A split pin sticks out of the wrist lug of a child's prosthetic hand, and this piece must keep it there. The lug's flat outer face is the datum; allow 0.2 mm before the cap.

- The pin is 6 mm round with a flat 2.7 mm from its axis. It ends 5.1 mm from the lug.
- On one side, at right angles to the flat, it has a springing prong 4.4 mm wide. A 0.7 mm slit parts it from the pin's core, which ends 0.7 mm from the axis on that side. The prong's outside narrows to 2.6 mm from the axis. Its barb is round about the pin's axis and reaches 3.2 mm out, with a square back 3.9 mm from the lug.
- The cap snaps on by hand, must not turn on the pin, and carries 25 N of pull.
- A pick must be able to reach the barb.
- It sits on the outside of the hand and brushes sleeves: no corners, and no more than 6 mm proud.

24 are needed a year.

A plain disc does the job: 18.5 mm across and 5 mm thick, so the pin's end stays inside it, and it stands 5.2 mm off the lug. Its outer edge is rounded to 3.5 mm for the sleeves.

The hole follows the pin with 0.15 mm of play and has two small flats. One faces the pin's flat, but can't stop the cap turning by itself: it lies 2.85 mm from the axis and the far side of the hole 3.15 mm, which leaves 6.0 mm for a 6 mm pin. With that flat alone, only the springing prong resists, and after a quarter turn one way the barb holds by only 0.2 mm: the core's 3 mm and the barb's 3.2 mm then lie across those 6.0 mm. So the hole narrows to 4.7 mm on the prong's side, from 0.85 mm off the axis outward: the prong still passes, and the two edges stop the pin's core after some 3 degrees, where the barb still has its full hold. The other flat, 2.75 mm from the axis, is the catch, and the barb overlaps it by up to 0.45 mm. As the barb is round, they meet on a segment of about 1 mm², so 25 N presses with some 25 MPa. With the play all on one side, the overlap falls to 0.3 mm and the segment to 0.55 mm², which makes some 46 MPa; solid PLA bears about 60 MPa.

The catch needs a square face at the right depth. A 9 mm recess leaves a web of 3.5 mm, with 0.2 mm of play to the barb, and gives the pick room. Its rim has a 0.5 mm chamfer, as sleeves would brush a square one.

It is printed in PLA, solid, flat face down and recess up, so no support touches the catch.

The part in build123d (millimetres):

```python
"""Wrist cap. Origin: on the pin's axis, in the cap's flat face, which lies 0.2 off the lug. Z points away from the lug."""

from collections import namedtuple
from build123d import *

Pin = namedtuple("Pin", "d flat sides prong_l prong_t prong_h slit barb bevel", defaults=[0])  # flat: from the axis; sides: those with a prong; barb: beyond its catch
BEVEL_L, BEVEL_LEAD = 2.5, 0.6  # only for pins with a bevelled core; this one has none
BARB_L = 1.2
END_PLAY = 0.2
CATCH_L = 1.7
BARB_OUT = 0.2  # beyond the shank, so that a barb passes the running bores untouched and springs only at its catch
FIT = 0.15  # a side, round the pin
LEAD_IN = 0.3
LUG_T = 5.5
CUFF_WALL = 4
WRIST_GAP = 0.4
WRIST_PIN, WRIST_HEAD, WRIST_PIN_HEAD = Pin(6, 2.7, (-1,), 11, 1.6, 4.4, 0.7, 0.45), 1.6, (8, 5.8)  # the cords that close the hand's fingers press on the pin from the front, so the prong lies behind; it is stout, as a push on the hand's side pulls at its barb
CAP_D, CAP_T, CAP_WEB, CAP_RECESS_D, CAP_GAP = 18.5, 5, 3.5, 9, 0.2
LOW = (Align.CENTER, Align.CENTER, Align.MIN)
WRIST_GRIP = CUFF_WALL + WRIST_GAP + LUG_T + CAP_GAP  # from a wrist pin's head to its cap
WRIST_PIN_L = WRIST_GRIP + CAP_WEB + END_PLAY + BARB_L


def box(x0, x1, y0, y1, z0, z1):
    return Solid.make_box(abs(x1 - x0), abs(y1 - y0), abs(z1 - z0), Plane((min(x0, x1), min(y0, y1), min(z0, z1))))


def pin_neck(pin):
    """From a pin's axis to a prong's outside, just behind the barb."""
    return pin.d / 2 + BARB_OUT - pin.barb - FIT


def pin_blank(length, head, face, pin, play=0):
    """A pin from its head's face to -Y, before it is slit. With play it is the pin's seat, in which each prong's taper leaves a catch. The head lies well below the cap and cuts nothing of it."""
    r, neck, lead = pin.d / 2 + play, pin_neck(pin) + play, 0 if play else LEAD_IN
    shoulder, root = BARB_L - length, pin.prong_l - length
    rib_end = shoulder + BEVEL_L + BEVEL_LEAD
    ramp = rib_end if play and pin.bevel else root  # a seat with ribs stays clear of the prong up to its catch
    with BuildPart() as blank:
        with BuildSketch():
            Polygon(*dict.fromkeys([(0, 0), (0, -length), (r - lead, -length), (r, lead - length), (r, 0)]), align=None)
        revolve(axis=Axis.Y)
        split(bisect_by=Plane.XY.offset(-pin.flat - play))
        for side in pin.sides:
            with BuildSketch():
                Polygon(*((side * x, y) for x, y in ((r + 0.05, ramp), (neck, shoulder + CATCH_L), (neck, -length), (pin.d, -length), (pin.d, ramp))), align=None)
            extrude(amount=pin.d, both=True, mode=Mode.SUBTRACT)
        if pin.bevel:
            gap = pin.prong_h / 2 + 2 * play
            apex = r - pin.prong_t - pin.slit + pin.flat - pin.bevel  # where both bevels, at 45 degrees, would meet
            for up in (1, -1):
                for y, top in ((-length, apex), (shoulder + BEVEL_L, apex), (rib_end, apex + BEVEL_LEAD)):
                    with BuildSketch(Plane.XZ.offset(-y)):
                        Polygon(*((x, up * z) for x, z in ((top - gap, gap), (pin.d, gap), (pin.d, pin.d), (top - pin.d, pin.d))), align=None)
                loft(ruled=True, mode=Mode.SUBTRACT)
        add(box(-face[0] / 2 - play, face[0] / 2 + play, 3 if play else 0, -head, -pin.flat - play, face[1] - pin.flat + play))
    return blank.part


with BuildPart() as cap:
    Cylinder(CAP_D / 2, CAP_T, align=LOW)
    fillet(cap.edges().sort_by(Axis.Z)[-1], 3.5)
    with BuildPart(mode=Mode.SUBTRACT):
        with Locations(Pos(0, 0, -WRIST_GRIP) * Rot(-90, 0, 0)):
            add(pin_blank(WRIST_PIN_L, WRIST_HEAD, WRIST_PIN_HEAD, WRIST_PIN, FIT))
        # Beside the prong the hole closes in, and its two edges stop the pin's core, so that the cap can't turn.
        core, half = WRIST_PIN.d / 2 - WRIST_PIN.prong_t - WRIST_PIN.slit + FIT, WRIST_PIN.prong_h / 2 + FIT
        add([box(-core, -WRIST_PIN.d, up * half, up * WRIST_PIN.d, -1, CAP_T) for up in (1, -1)], mode=Mode.SUBTRACT)
    with Locations((0, 0, CAP_WEB)):
        Cylinder(CAP_RECESS_D / 2, CAP_T, align=LOW, mode=Mode.SUBTRACT)
    chamfer(cap.faces().sort_by(Axis.Z)[-1].inner_wires()[0].edges(), 0.5)  # the recess's rim, which sleeves brush
    chamfer(cap.faces().sort_by(Axis.Z)[0].edges(), LEAD_IN)

result = cap.part
```
